Please design the spacer between a toy robot's frame and the battery holder below it. Two identical pieces are stacked, so 2,000 a year. The frame's underside is flat board, with pilot holes 3 mm deep for the holder's screws. Between x = -30 and -12 this board ends at y = -5, and ahead of that the next board lies 3 mm higher.

The datum is the robot's centre, x right, y to the rear. The holder is 32 mm wide and 58 mm long, centred at y = 26, and weighs 54 g with its cells. Two 3 × 10 mm wood screws at (±7.4, 26) come up through its 2.5 mm floor. A strap 10 mm wide and 1.2 mm thick goes right round the holder at y = 11, so it must pass above it.

The rear marker, with a collar 13.3 mm across, stands at (0, 65). Hops push its nib sideways with an estimated 6 N, and this stack should help to keep it upright. Two 1.2 mm leads need an anchor for a 2.5 mm cable tie near (-16, -11). A tongue fills the space between x = -7 and 7 ahead of y = -8.5.

Of each 10 mm screw, 7.5 mm stands above the holder's floor, too much for the frame's 3 mm pilot holes. Two layers of 3 mm MDF add 6 mm of board and keep the points inside those holes. The shape is flat, so it is laser-cut. The pilots are 2.2 mm.

The body is 42 mm wide, from y = -5 to 39. A slot of 34.8 × 10.4 mm lets the strap pass behind the holder, with 3.6 mm of board left at each end.

A tail 18.4 mm wide runs back to the marker and ends in a closed ring. Its 13.2 mm bore is a push fit on the collar, and the two layers make 6 mm of guide against tilting.

At the front left an ear, 10 mm wide and 8 mm long, has a 4 × 3 mm eye behind a 3.5 mm bar. The cable tie goes round that bar. The ear ends at x = -11, which is 4 mm from the tongue.

The part in FreeCAD (millimetres):

```python
"""Holder pad."""

import FreeCAD as App
import Part
from FreeCAD import Vector

BOARD = 3  # set to each batch as measured
PLAY = 0.2  # on each side of the strap, in its slot
MARKER_CIRCLE = 65  # radius
RING_BORE, RING_R = 13.2, 9.2  # the closed ring helps to keep the rear marker upright
HOLDER_W = 32
HOLDER_Y = 26
CELL_PITCH = 14.8
PILOT_D = 2.2
SCREWS = [(side * CELL_PITCH / 2, HOLDER_Y) for side in (-1, 1)]  # the holder's own holes, one under the middle of each cell
STRAP_W = 10
STRAP_T = 1.2
STRAP_Y = 11
PAD_W = 42
PAD_FRONT = -5
PAD_REAR = 39
PAD_R = 2
ANCHOR_W, ANCHOR_L, ANCHOR_BAR, ANCHOR_EYE_W = 10, 8, 3.5, 4
ANCHOR_X, ANCHOR_Y = (ANCHOR_W - PAD_W) / 2, PAD_FRONT - ANCHOR_L + ANCHOR_BAR / 2  # middle of the ear's bar

outline = [
    (-PAD_W / 2, PAD_FRONT - ANCHOR_L),
    (ANCHOR_X + ANCHOR_W / 2, PAD_FRONT - ANCHOR_L),
    (ANCHOR_X + ANCHOR_W / 2, PAD_FRONT),
    (PAD_W / 2, PAD_FRONT),
    (PAD_W / 2, PAD_REAR),
    (RING_R, PAD_REAR),  # the tail, which carries the rear marker's ring
    (RING_R, MARKER_CIRCLE),
    (-RING_R, MARKER_CIRCLE),
    (-RING_R, PAD_REAR),
    (-PAD_W / 2, PAD_REAR),
]
points = [Vector(x, y, 0) for x, y in outline]
pad = Part.Face(Part.makePolygon(points + points[:1])).extrude(Vector(0, 0, BOARD))

corners = [
    e for e in pad.Edges
    if e.BoundBox.ZLength > BOARD / 2 and e.CenterOfMass.y < MARKER_CIRCLE - 1
]
pad = pad.makeFillet(PAD_R, corners)

# rear half of the ring, flush with the sides of the tail
ring = Part.makeCylinder(RING_R, BOARD, Vector(0, MARKER_CIRCLE, 0), Vector(0, 0, 1), 180)
pad = pad.fuse(ring).removeSplitter()
pad = pad.cut(Part.makeCylinder(RING_BORE / 2, BOARD, Vector(0, MARKER_CIRCLE, 0)))

eye = Part.makeBox(
    ANCHOR_EYE_W, BOARD, BOARD,
    Vector(ANCHOR_X - ANCHOR_EYE_W / 2, ANCHOR_Y + ANCHOR_BAR / 2, 0),
)
pad = pad.cut(eye)

# the cell strap passes behind the holder
slot_w = HOLDER_W + 2 * (STRAP_T + PLAY)
slot_l = STRAP_W + 2 * PLAY
pad = pad.cut(Part.makeBox(slot_w, slot_l, BOARD, Vector(-slot_w / 2, STRAP_Y - slot_l / 2, 0)))

for x, y in SCREWS:
    pad = pad.cut(Part.makeCylinder(PILOT_D / 2, BOARD, Vector(x, y, 0)))

result = pad
Part.show(result)
```
